- Lower half of a clamp that holds a drone's arm tube between two frame plates; each arm lies in two such clamps.
- Datum: the tube's axis. The tube is 40 mm outside.
- The lower plate's face is 25 mm below the axis. Its 4.5 mm holes lie 25 mm to each side, for M4 x 14 screws through 3 mm of plate.
- The upper half has holes at the same places for M4 x 20 bolts, whose heads sit 11 mm above the axis.
- At the inner clamp a 4 mm m6 dowel, 10 mm long, stands on the centre line through plate, clamp and tube wall. It must not drop out.
- Full rotor thrust lifts the tube with 2.8 kN at the outer clamp and presses it down with 2.7 kN at the inner.
- Rain and spray mist.
- 3,600 a year, one version for both places.

At 3,600 a year a die casting in A380 gives the half-round seat and two posts in one shot.

The seat is just under 16 mm long with 3 mm of wall. The casting stops 0.5 mm short of the axis, so that the halves grip before they meet. The posts taper from 10 mm at the split to 8.8 at the plate, and webs tie them to the seat.

One M4 thread runs right through each post and serves the bolt from above and the screw from below. The bolt enters 8.5 mm and the screw 11, which leaves 5 mm between their tips. The lift is 1.4 kN a bolt, well inside an M4's strength. The holes are cast with a waist, so that cores pull from both ends, and are then drilled and tapped.

The dowel's seat is reamed to 3.98, a press fit that keeps the dowel in. Every saddle gets it, used or not. Paint protects the casting.

CAD program (build123d, mm):

```python
"""Clamp saddle, drawn upside down: x is the tube's axis, and z points down to the lower plate."""

import math
from build123d import *

TUBE_D = 40
DOWEL_D = 4
PLATE_GAP = 50
CLAMP_BOLT_Y, CLAMP_SPLIT, CLAMP_W, CLAMP_POST_D, CLAMP_WAIST = 25, 1, 16, 10, 13
DECK_SCREW_Y = 16
DOWEL_BOSS_D = 8  # at each arm's inner clamp two dowels pin plates, clamp and tube together
DOWEL_SEAT_D = DOWEL_D - 0.02  # P7, a press fit for the m6 dowel of ISO 2338
TAP_CORE = (1.62, 1.2)
CLAMP_GATE = (4, 1.6)
MIN = (Align.CENTER, Align.CENTER, Align.MIN)


def anticlockwise(corners):
    area = sum(a[0] * b[1] - a[1] * b[0] for a, b in zip(corners, [*corners[1:], corners[0]]))
    return list(corners)[::1 if area > 0 else -1]


def turned(points, axis=Axis.Z):
    """A solid of revolution from (radius, station) points."""
    corners = [(r, 0, s) if axis == Axis.Z else (s, 0, r) for r, s in points]
    return Solid.revolve(Face(Wire.make_polygon(corners)), 360, axis)


def rod(start, way, d, length):
    return Solid.make_cylinder(d / 2, length, Plane(start, z_dir=way))


def tapered(corners, plane, height, angle=1.0):
    """A drafted pad on a polygon."""
    with BuildPart(mode=Mode.PRIVATE) as pad:
        with BuildSketch(plane) as outline:
            Polygon(*anticlockwise(corners), align=None)
        extrude(outline.sketch, amount=height, taper=angle)
    return pad.part


def gate_flat(y, z, gate):
    """A flat on a casting's round edge, standing on the parting at z."""
    w, height = gate[0] / 2 + 0.1, math.copysign(gate[1] + 0.1, z)
    return tapered([(-w, y - 1.6), (w, y - 1.6), (w, y + 0.02), (-w, y + 0.02)], Plane.XY.offset(z), height, 0.8)


CLAMP_POSTS, DECK_BOSSES = ([(0, s * y) for s in (1, -1)] for y in (CLAMP_BOLT_Y, DECK_SCREW_Y))
CLAMP_LOW, CLAMP_HIGH = CLAMP_SPLIT / 2, PLATE_GAP / 2


def clamp_half(posts):
    """Half of an arm's root clamp. Each pair of posts is (y, height, diameter at the top, profile of its cast hole)."""
    seat = TUBE_D / 2
    with BuildPart() as clamp:
        add(turned([(0, -CLAMP_W / 2), (seat - 1, -CLAMP_W / 2), (seat + 3, 0.7 - CLAMP_W / 2), (seat + 3, CLAMP_W / 2 - 0.7), (seat - 1, CLAMP_W / 2), (0, CLAMP_W / 2)], Axis.X))
        split(bisect_by=Plane.XY.offset(CLAMP_LOW))
        add(gate_flat(CLAMP_BOLT_Y + CLAMP_POST_D / 2, CLAMP_LOW, CLAMP_GATE))
        add(turned([(0, seat - 1), (DOWEL_BOSS_D / 2 + 0.3, seat - 1), (DOWEL_BOSS_D / 2, CLAMP_HIGH), (0, CLAMP_HIGH)]))
        for y, high, top, _ in posts:
            add(tapered([(-2.4, -y), (2.4, -y), (2.4, y), (-2.4, y)], Plane.XY.offset(CLAMP_LOW), high - CLAMP_LOW, 1.5))
            with Locations((0, y), (0, -y)):
                add(turned([(0, CLAMP_LOW), (CLAMP_POST_D / 2, CLAMP_LOW), (top / 2, high), (0, high)]))
        for y, _, _, hole in posts:
            with Locations((0, y), (0, -y)):
                add(turned([(0, hole[0][1]), *hole, (0, hole[-1][1])]), mode=Mode.SUBTRACT)
        add(rod((-CLAMP_W, 0, 0), (1, 0, 0), TUBE_D, 2 * CLAMP_W), mode=Mode.SUBTRACT)
    return clamp.part


def saddle_casting():
    return clamp_half([(CLAMP_BOLT_Y, CLAMP_HIGH, CLAMP_POST_D - 1.2, [(TAP_CORE[0], CLAMP_LOW), (TAP_CORE[1], CLAMP_WAIST), (TAP_CORE[0], CLAMP_HIGH)])])


casting = saddle_casting()
with BuildPart() as saddle:
    add(casting)
    with Locations(*CLAMP_POSTS):
        Cylinder(2, PLATE_GAP, align=MIN, mode=Mode.SUBTRACT)  # M4
    Cylinder(DOWEL_SEAT_D / 2, CLAMP_HIGH, align=MIN, mode=Mode.SUBTRACT)

result = saddle.part
```
